- Catches product that spills inside a bucket elevator, under one of two openings in its floor. It is drawn out to the rear and emptied by hand.
- Datum: x from the opening's centre, y from the machine's middle toward the rear, z from the top of the runners' ledges.
- Opening: x ±267.5, y -215 to 230. The floor's underside is at z 39, and the heads of its screws, at y ±243, reach down to z 36.25.
- Runners: webs 552 apart inside, ledges 15 wide, rear ends at y 242.2.
- The next drawer's centre is 587 away along x.
- Quarter-turn latch: M19 neck; its tongue bears on the opening's edge at y 230, 13 behind its seat.
- A safety switch at y -243, z 42 reads a 36 x 22 x 8 magnet on the drawer within 12 mm. Its x is +245 for one drawer, -245 for the other. The magnet has two M4 threads, 22 apart along x.
- Dry food, up to 0.8 kg/l
- 400 a year

The drawer has to lie under the whole opening, slide out, and tell the switch that it is home. I cut it from 0.8 mm stainless 304, bend it and weld its corners. If slope and sides were cut back as far as the bends' reliefs, the corners would stand open by 1.2 mm at the rear face and by up to 2.9 mm beside the sloping nose, and fine product would run out there. So the slope is 548.2 mm wide, and the sides run on to within 0.1 mm of the slope and the rear face. The four corners are welded from inside, as the runners leave no room for a bead outside. The beads also fill the 2 mm reliefs at the corners' feet.

The pan is 550 wide, which leaves 1 mm to each runner's web. It is 35 high, 4 mm under the floor and 1.25 mm under the heads of the floor's screws. Filled to the nose it holds about 0.548 x 0.440 x 0.032 m = 7.7 litres, or 6.2 kg.

The front end slopes at 34 degrees, so crumbs tip out over it instead of packing into a corner. Beyond the slope a level lip carries the magnet 10 mm under the switch, inside its 12. The lip has a pair of 4.5 mm holes at each end, so one drawer suits both places.

The rear face is 580 wide and stops against the runners' ends. That puts it at y 243, where the latch's tongue meets the opening's edge. Its top is turned out 15 mm as a grip. The latch's hole is 19.5 mm, as one of 19.0 mm would leave the M19 neck no clearance.

The model, in build123d:

```python
"""Crumb drawer. A pan that is emptied over its sloping nose. Its face is wider than the rest, and stops against the runners. Its origin is on its underside."""

from itertools import pairwise
from math import atan2, degrees, tan
from build123d import *

RIGHT = (1, 0, 0)
AFT = (0, 1, 0)
CLEAR = {4: 4.5, 5: 5.5, 6: 6.6, 8: 9, 10: 11, 12: 13, 14: 15, 16: 17}
HALF = 260
FLANGE = 30
SCREW_Y = 243
CRUMB_HOLE_YS = (-215, HALF - FLANGE)
DRAWER_W = 550
DRAWER_H = 35
DRAWER_T = 0.8
DRAWER_GAP = 0.1  # at the four corners, which are welded from inside; the beads also fill the bends' reliefs
DRAWER_NOSE = (-222, -175)
DRAWER_GRIP = 15
TONGUE_DROP = 13
DRAWER_Y = CRUMB_HOLE_YS[1] + TONGUE_DROP
DRAWER_LIP_Y, DRAWER_LIP_H, DRAWER_MAGNET_PITCH = -255, 32, 490  # the nose's lip carries a magnet at the end next to the other drawer
DRAWER_SWITCH_SCREWS = 22
RUNNER_LEDGE = 15
LATCH_HOLE = 19.5  # clears the latch's M19 neck


def left_of(way):
    return Vector(-way.Y, way.X).normalized()


def facing(point, normal, along=None):
    """A place whose z is the normal and whose x runs along."""
    along = along or (RIGHT if abs(Vector(normal).X) < 1e-9 else AFT)
    return Plane(point, x_dir=along, z_dir=normal).location


def folded(path, t, spans, view, radius=None):
    """Sheet that lies to the left of a path in the view, bent at each corner. spans: its half width, or for each leg the (from, to) across it at both ends."""
    radius = radius or t
    points = [Vector(*p) for p in path]
    ways = [(b - a).normalized() for a, b in pairwise(points)]
    spans = spans if isinstance(spans, list) else [((-spans, spans),) * 2] * len(ways)
    turns = [0, *(atan2(u.cross(v).Z, u.dot(v)) for u, v in pairwise(ways)), 0]
    radii = [radius + t if turn > 0 else -radius for turn in turns]
    setbacks = [r * tan(turn / 2) for r, turn in zip(radii, turns)]

    def edge(leg, run):
        share = run / (points[leg + 1] - points[leg]).length
        return [points[leg] + ways[leg] * run + Vector(0, 0, a + (b - a) * share) for a, b in zip(*spans[leg])]

    with BuildPart() as sheet:
        for k, way in enumerate(ways):
            start, end = edge(k, setbacks[k]), edge(k, (points[k + 1] - points[k]).length - setbacks[k + 1])
            extrude(Face(Wire.make_polygon(start + end[::-1])), t, dir=left_of(way))
            if turns[k + 1]:
                onward = edge(k + 1, setbacks[k + 1])
                low, high = (Vector(end[0].X, end[0].Y, z) for z in (max(end[0].Z, onward[0].Z), min(end[1].Z, onward[1].Z)))
                section = Face(Wire.make_polygon([low, high, high + left_of(way) * t, low + left_of(way) * t]))
                add(Solid.revolve(section, abs(degrees(turns[k + 1])), Axis(low + left_of(way) * radii[k + 1], (0, 0, turns[k + 1]))))
    return sheet.part.transform_shape(view.reverse_transform)


def pair(pitch, across=False):
    return [(0, s * pitch / 2) if across else (s * pitch / 2, 0) for s in (-1, 1)]


(tip, heel), half, relief, rim = DRAWER_NOSE, DRAWER_W / 2, 2.5 * DRAWER_T, DRAWER_H - DRAWER_T
seam = DRAWER_T + DRAWER_GAP  # from a wall's outer face to the edge that is welded to its inside
run, floor = (heel - tip) / DRAWER_LIP_H, (relief - DRAWER_Y, -relief - heel)
foot, top = ((seam - DRAWER_Y, run * z - heel - seam * Vector(run, 1).length) for z in (0, DRAWER_H))  # the sides' front ends follow the slope
across, nose, face = (relief - half, half - relief), (seam - half, half - seam), (-half - RUNNER_LEDGE, half + RUNNER_LEDGE)
with BuildPart() as drawer:
    add(folded([(-half, DRAWER_H), (-half, 0), (half, 0), (half, DRAWER_H)], DRAWER_T, [(top, foot), (floor, floor), (foot, top)], Plane.XZ))
    add(folded([(DRAWER_LIP_Y, DRAWER_LIP_H), (tip, DRAWER_LIP_H), (heel, 0), (DRAWER_Y, 0), (DRAWER_Y, rim), (DRAWER_Y + DRAWER_GRIP, rim)], DRAWER_T,
               [(nose, nose)] * 2 + [(across, across)] + [(face, face)] * 2, Plane.YZ))
    with Locations((0, -SCREW_Y, DRAWER_LIP_H)), Locations(*pair(DRAWER_MAGNET_PITCH)), Locations(*pair(DRAWER_SWITCH_SCREWS)):
        Hole(CLEAR[4] / 2, 2 * DRAWER_T)
    with Locations(facing((0, DRAWER_Y, DRAWER_H / 2), AFT)):
        Hole(LATCH_HOLE / 2, 2 * DRAWER_T)

result = drawer.part
```
